A caster's wheel turns on rollers round a fixed inner race, and this part is that race. It also keeps the fork's legs apart when the axle bolt is tightened.

- The legs' inner faces are 46 mm apart, with 10.5 mm holes; their steel yields at 355 MPa.
- An M10 bolt passes through and clamps the legs on the part with 12.5 kN.
- Eight hardened rollers, 3 mm in diameter and 29.8 mm long, run between it and a tube with a 21.4 mm bore. Allow 0.4 mm of play on the diameter, since neither race is ground.
- The part is pushed into the assembled ring of rollers from one end.

The wheel puts 800 N on it, or 889 N on a sill, at up to 4 km/h. In the worst case one roller carries everything. Greased inside the hub, with damp air at the ends. 200,000 a year.

The diameter follows from the rollers: 21.4 − 2 × 3 − 0.4 = 15 mm. Cold-drawn E355 tube is smooth enough to run on as it comes, so the part is only chamfered, parted off and zinc plated. If one roller carries 889 N, the pressure is about 940 MPa. I accept that on unhardened tube at walking pace, with endurance still to be tested.

The 10.4 mm bore slides over the bolt and leaves a 2.3 mm wall. Bending is slight: 445 × (23 − 7.45) = 6,920 N mm on a section modulus of 255 mm³ gives 27 MPa.

At 46 mm long, it fills the space between the legs. Both ends are chamfered 0.6 mm deep over 1 mm, so the part slips in between the rollers from either end. That leaves an end face of 63 mm² on each leg, and 12.5 kN presses on it with 200 MPa, below the legs' yield.

CAD program (CadQuery, mm):

```python
"""Axle sleeve."""

import cadquery as cq

FORK_T = 2.5
FORK_W = 51
SLEEVE_L = FORK_W - 2 * FORK_T  # the legs spring open a little, and the axle bolt draws them onto the sleeve
SLEEVE_D, SLEEVE_BORE, SLEEVE_LEAD = 15, 10.4, (0.6, 1)  # a lead-in's depth and length

d = SLEEVE_D
bore = SLEEVE_BORE
length = SLEEVE_L
lead = SLEEVE_LEAD

depth, run = lead
tube = (
    cq.Workplane("XZ")
    .polyline([
        (bore / 2, 0),
        (d / 2, 0),
        (d / 2, length / 2 - run),
        (d / 2 - depth, length / 2),
        (bore / 2, length / 2),
    ])
    .close()
    .revolve(360, (0, 0, 0), (0, 1, 0))
    .mirror("XY", union=True)
)

result = tube
```
